We need 30,000 wearing soles a year for a pool cleaner that is sucked onto the floor with some 45 N. The owner changes the sole by hand. Taking heights from the floor and radii from the foot's axis, the hard foot ends in a rim of radius 57 between 8.5 and 10.7 mm, with a neck of radius 53.5 above it. A skirt turns 13.5 mm up and must not be touched. Inside radius 47 lies a removable plate, which has to come out with the sole in place; its steel screw heads hang down to 5.6 mm and may never reach a pool liner. All the water, up to 7.5 m³/h on its way to a 27 mm tube, passes under the sole, with sand and leaves in it.

Since the owner swaps it without tools, the sole grips the rim like a tyre. It is moulded in TPU, soft enough for its lip to stretch from radius 53.8 over the 57 mm rim, about 6 %. The groove is 0.2 mm smaller in radius than the rim, so it sits tight. The lip ends 12.4 mm up, 1.1 mm below the skirt.

Sixteen treads, 5 mm wide at the root and 5.5 mm high, stand on the floor. Worn right down, they would leave the screw heads only 5.6 − 5.5 = 0.1 mm clear, which a little more wear or a wrinkle in the liner uses up. So four of the gaps, evenly spread, each have a radial wear bar 2 mm wide and 3 mm high under the ring: the owner changes the sole as soon as one touches the floor, with the heads still 3.1 mm up. At the inner edge the gaps between the treads, less the bars, add up to (299 − 80) × 5.5 − 4 × 2 × 3 = 1,180 mm², twice the tube's bore. When the sole is due for a change, (299 − 80 − 8) × 3 = 630 mm² is left, still more than the bore's 573 mm².

The bore, radius 47.6, lets the plate out past it. The treads and wear bars taper by 5 degrees for the mould, and the undercut lip is simply stripped off the core.

CAD program (CadQuery, mm):

```python
"""Foot pad. A treaded ring that is pulled over the foot's rim by hand, like a tyre. Its lip stays clear of the turning skirt, its bore of the removable plate (BAFFLE_R)."""

import cadquery as cq

PLAY = 0.3  # a side, between the lip and the foot's neck
SEAM = 0.1  # by which the outer wall and the groove's roof slope
LAND_R = 53.5
RIM_R = 57
SOLE_Z, RIM_Z = 8.5, 10.7  # underside and top of the rim
PAD_R, PAD_TOP_Z, PAD_TIGHT = 60, 12.4, 0.2
TREADS, TREAD_W, TREAD_H = 16, 5, 5.5  # dirt up to TREAD_H thick passes between them
BARS, BAR_W, BAR_H = 4, 2, 3  # wear bars: once one touches the floor, the sole is due for a change
BAFFLE_R = 47


def turned(points):
    """An outline of (radius, z) revolved about z."""
    return cq.Workplane("XZ").polyline(points).close().revolve(360, (0, 0, 0), (0, 1, 0))


bore, groove, lip = BAFFLE_R + 0.6, RIM_R - PAD_TIGHT, LAND_R + PLAY
treads = (
    cq.Workplane("XY", origin=(0, 0, TREAD_H + 0.5))
    .polarArray((bore + PAD_R) / 2, 180 / TREADS, 360, TREADS)  # water and dirt pass between the treads
    .slot2D(PAD_R - bore - 0.6, TREAD_W)
    .extrude(-TREAD_H - 0.5, taper=5)
)
wear_bars = (
    cq.Workplane("XY", origin=(0, 0, TREAD_H + 0.5))
    .polarArray((bore + PAD_R) / 2, 0, 360, BARS)  # each in the middle of a gap
    .slot2D(PAD_R - bore - 0.6, BAR_W)
    .extrude(-BAR_H - 0.5, taper=5)
)
pad = (
    turned([(bore, TREAD_H), (PAD_R, TREAD_H), (PAD_R - SEAM, PAD_TOP_Z - 2), (PAD_R - 2, PAD_TOP_Z - 0.4), (lip + 1, PAD_TOP_Z), (lip, PAD_TOP_Z - 1), (lip, RIM_Z),
            (groove, RIM_Z - SEAM), (groove, SOLE_Z + 1), (groove - 1, SOLE_Z), (bore, SOLE_Z)])
    .union(treads)
    .union(wear_bars)
)

result = pad
```
